Two small lamps light the room for a robot's camera. Each shines through a window in the domed face, and this part fills that window. Need: 100,000 a year.

- Datum: the lamp's circuit board, on the window's axis.
- The window is a round hole, 7.0 mm across at the dome and opening by 0.75° a side toward the board.
- The dome's surface crosses the axis 6.0 mm above the board, sloping 33°.
- On the downhill side, the hole has a notch 1.4 mm wide and 1.36 mm high, which reaches 4.4 mm from the axis.
- The light source sits on the board, at the middle.
- The part must follow the slope, must not turn or fall out, and should resist scratching by paws. It goes in from behind, before the board.

The sloping dome decides the shape: a round plug would look wrong in any position but one. So the plug's end is cut at the dome's 33° and a key, 1.2 mm wide, fits the notch on the downhill side. The same key traps the plug between face and board, with 0.2 mm of play, so it needs no glue.

The plug tapers with the hole and is 0.2 mm smaller. Its end lies 0.5 mm below the dome and is dished by another 0.5 mm. A small convex lens, 2.8 mm across, stands in the dish, with its tip still below the dome's surface, where claws are less likely to scratch it.

Behind, the plug is hollow to make room for the light source, leaving about 1.1 mm in the wall and under the dish. It is moulded in yellow-tinted PC from a polished cavity, without slides.

The model, in FreeCAD:

```python
"""Lamp lens."""

import math
import FreeCAD as App
import Part
from FreeCAD import Vector

RIB_DRAFT = 0.75
PLAY = 0.2  # of a slip fit: twice what a moulding strays
LENS_Y, LENS_Z, LENS_RISE = -65.7, 61.4, 15
FACE_Y = -57.4
FACE_Z = 62
FACE_RISE = 30
DOME_R = 36.2
DOME_H = 7.6
KEY_W, KEY_OUT = 1.2, 0.9
LAMP_U, LAMP_V, LAMP_D = 9.5, 12.4, 6.8
FACE_BOARD_W = -11
WINDOW_H = 12

X_AXIS, Z_AXIS = Vector(1, 0, 0), Vector(0, 0, 1)


def tan(degrees):
    return math.tan(math.radians(degrees))


FRONT = App.Placement(Vector(0, LENS_Y, LENS_Z), App.Rotation(X_AXIS, 90 - LENS_RISE))
FACE_RIM = FRONT.inverse() * App.Placement(Vector(0, FACE_Y, FACE_Z), App.Rotation(X_AXIS, 90 - FACE_RISE))
DOME_CENTRE = FACE_RIM.multVec(Vector(0, 0, DOME_H - DOME_R))


def post(foot, tip, d, draft=RIB_DRAFT):
    """A boss, or the hole that a core pin leaves: d across at its tip, wider toward its foot."""
    return Part.makeCone(d / 2 + (tip - foot) * tan(draft), d / 2, tip - foot, Vector(0, 0, foot))


def space_above(top, w):
    """A block that fills all the room above height w over a window's top."""
    size = 60
    block = Part.makeBox(size, size, size, Vector(-size / 2, -size / 2, w))
    return block.transformed(top.toMatrix())


def dome_w(u, v):
    return DOME_CENTRE.z + math.sqrt(DOME_R ** 2 - u ** 2 - (v - DOME_CENTRE.y) ** 2)


def dome_slope(u, v):
    return math.degrees(math.asin(math.hypot(u, v - DOME_CENTRE.y) / DOME_R))


def downhill(u, v):
    return math.degrees(math.atan2(-u, v - DOME_CENTRE.y))


def window_seat(u, v):
    """A window's foot on the face board, with its y downhill."""
    return App.Placement(Vector(u, v, FACE_BOARD_W), App.Rotation(Z_AXIS, downhill(u, v)))


def key_height(u, v, d):
    p = window_seat(u, v).multVec(Vector(0, d / 2 + KEY_OUT, 0))
    return dome_w(p.x, p.y) - FACE_BOARD_W - 1.4


def window_top(u, v, sunk):
    """The dome's slope at a window, with the window's own z along w from the face board and its y downhill."""
    return App.Placement(Vector(0, 0, dome_w(u, v) - sunk - FACE_BOARD_W), App.Rotation(X_AXIS, -dome_slope(u, v)))


def window_plug(top, d, bore, key):
    """A plug in the face with a sloping, dished end, hollow behind. Its key clocks it, and traps it between face and board."""
    plug = post(0, WINDOW_H, d - PLAY).cut(space_above(top, 0))
    plug = plug.fuse(Part.makeBox(KEY_W, 2 * KEY_OUT, key - PLAY, Vector(-KEY_W / 2, d / 2 - KEY_OUT, 0)))
    plug = plug.removeSplitter()
    dish = Part.makeCone(d / 2 - 1.6, d / 2 - 0.7, 0.5, Vector(0, 0, -0.5))
    plug = plug.cut(dish.transformed(top.toMatrix()))
    return plug.cut(plug_hollow(top, bore))


def plug_hollow(top, bore, roof=1.6):
    return post(-1, WINDOW_H, bore - 0.2).cut(space_above(top, -roof))


LAMP_TOP = window_top(LAMP_U, LAMP_V, 0.5)


def pip(top, d, height):
    """A small convex lens in the dish."""
    r = (d * d / 4 + height ** 2) / (2 * height)
    ball = Part.makeSphere(r, Vector(0, 0, height - 0.5 - r))
    return ball.transformed(top.toMatrix()).common(space_above(top, -0.55))


lens = window_plug(LAMP_TOP, LAMP_D, LAMP_D - 2.3, key_height(LAMP_U, LAMP_V, LAMP_D))
lens = lens.fuse(pip(LAMP_TOP, 2.8, 0.7))

result = lens.removeSplitter()
Part.show(result)
```
